We need the upright shaft that joins a drone's gear wheel to its rotor hub. Datum: shaft axis, z up, in mm.

1. It turns in two bronze bushes of 2.0 bore, at z -1.5 to 1.0 and z 9.1 to 11.6.
2. The rotor pulls up with 0.7 N. The shaft must pass this to the upper bush's lower face, z 9.1, with 0.02 of play.
3. A plastic wheel with a 2.05 bore is pressed on from below. Its bore ends at z 8.58, and it must not slip at 18 mN m.
4. The hub's bore is 2.02, and round up to z 15.5. Above that it has a flat, 0.67 from the axis.
5. A 1.2 screw crosses hub and shaft at z 17.4, square to that flat.
6. Free length: z -2.5 to 19.5.
7. Speed: up to 5,950 rpm, without added oil.
8. Quantity: 400,000 a year.

The collar decides the process. Turning a 3.2 mm collar on a 2 mm shaft would cut most of the bar away, while cold heading upsets it from wire at the rate this quantity needs. The steel is 23MnB4, hardened after forming so that the journals resist wear, then ground to 1.98 mm for the 2.0 mm bushes.

The collar is 0.5 mm thick. Its top runs on the upper bush and takes the thrust, and its underside stops the wheel. Below it, a 2.1 mm knurl grips the wheel's bore.

At 18 N mm the round shaft sees 16 x 18 / (π x 1.98³) = 12 MPa, so torque does not set its diameter.

A flat, 0.65 mm from the axis, starts at z 15.5. It drives the hub, and its shoulder sets the hub's height, so the cross holes line up. That hole is 1.25 mm and leaves at most 0.37 mm of steel on each side. The screw therefore just keeps the hub on.

The model, in build123d:

```python
"""Rotor shaft."""

import math
from build123d import *

DRAFT = 0.6  # degrees, the default of the shapes below; this shaft has no draft
TAPER = math.tan(math.radians(DRAFT))
SHAFT_D, SHAFT_Z, SHAFT_CHAMFER = 1.98, (-2.0, 19.0), 0.2
KNURL_D, KNURL_FROM, COLLAR_D, COLLAR_T = 2.1, 1.4, 3.2, 0.5  # the wheel is pressed over the knurl, up to the collar
SHAFT_FLAT, FLAT_FROM = 0.65, 15.5  # the flat clocks the hub and its shoulder seats it, so that the cross holes line up
BUSH_Z = (1.0, 9.1)  # faces of the two flanges
END_PLAY = (0.23, 0.02)  # under the wheel and over the collar. The wheel lies above the pinion, so thrust and tooth force both hold the collar on the upper flange, which sets the mesh
CROSS_Z, CROSS_D = 17.4, 1.25  # the cross screw


def outline(corners, inset=0.0, z=0.0):
    """A closed outline through corners (x, y, radius), with its sides moved inward by inset."""
    points, count = [Vector(c[0], c[1], z) for c in corners], len(corners)
    hand = math.copysign(1, sum(points[k - 1].cross(points[k]).Z for k in range(count)))
    ends = []
    for k, corner in enumerate(corners):
        a, b = (points[k] - points[k - 1]).normalized(), (points[(k + 1) % count] - points[k]).normalized()
        turn = math.atan2(a.cross(b).Z, a.dot(b))
        tip = points[k] + (Vector(-a.Y, a.X) + Vector(-b.Y, b.X)) * (hand * inset / (1 + a.dot(b)))
        r = max(corner[2] - inset * math.copysign(1, turn * hand), 0.2) if len(corner) > 2 and corner[2] else 0
        reach = r * math.tan(abs(turn) / 2)
        ends.append((tip - a * reach, tip + (b - a).normalized() * (r / math.cos(turn / 2) - r) if r else None, tip + b * reach))
    edges = []
    for k, (start, middle, end) in enumerate(ends):
        if middle is not None:
            edges.append(Edge.make_three_point_arc(start, middle, end))
        edges.append(Edge.make_line(end, ends[(k + 1) % count][0]))
    return Wire(edges)


def prism(corners, z0, z1, inset0=0.0, inset1=None, at=Plane.XY):
    """An outline drawn from z0 to z1; its draft is the difference of the two insets."""
    return Solid.make_loft([at * outline(corners, inset0, z0), at * outline(corners, inset0 if inset1 is None else inset1, z1)], ruled=True)


def drafted(corners, z0, z1, inset=0.0, taper=TAPER, at=Plane.XY):
    """An outline that narrows from z0 toward z1."""
    return prism(corners, z0, z1, inset, inset + taper * abs(z1 - z0), at)


def oblong(x0, x1, y0, y1, r=0):
    return [(x0, y0, r), (x1, y0, r), (x1, y1, r), (x0, y1, r)]


def block(x0, x1, y0, y1, z0, z1, r=0, taper=0.0, at=Plane.XY):
    return drafted(oblong(x0, x1, y0, y1, r), z0, z1, taper=taper, at=at)


def peg(centre, z0, z1, d, taper=TAPER, at=Plane.XY):
    """A boss or a cored hole: d across at z0, narrowing toward z1."""
    plane, high = Plane(at.from_local_coords((*centre, z0)), x_dir=at.x_dir, z_dir=at.z_dir * math.copysign(1, z1 - z0)), abs(z1 - z0)
    return Solid.make_cone(d / 2, d / 2 - taper * high, high, plane) if taper else Solid.make_cylinder(d / 2, high, plane)


COLLAR_Z = BUSH_Z[1] - END_PLAY[1] - COLLAR_T

with BuildPart() as shaft:
    add(peg((0, 0), *SHAFT_Z, SHAFT_D, 0))
    chamfer(shaft.edges().filter_by(GeomType.CIRCLE), SHAFT_CHAMFER)
    add([peg((0, 0), KNURL_FROM, COLLAR_Z, KNURL_D, 0), peg((0, 0), COLLAR_Z, COLLAR_Z + COLLAR_T, COLLAR_D, 0)])
    add([peg((0, CROSS_Z), -2, 2, CROSS_D, 0, Plane.XZ), block(-2, 2, -2, -SHAFT_FLAT, FLAT_FROM, SHAFT_Z[1])], mode=Mode.SUBTRACT)

result = shaft.part
```
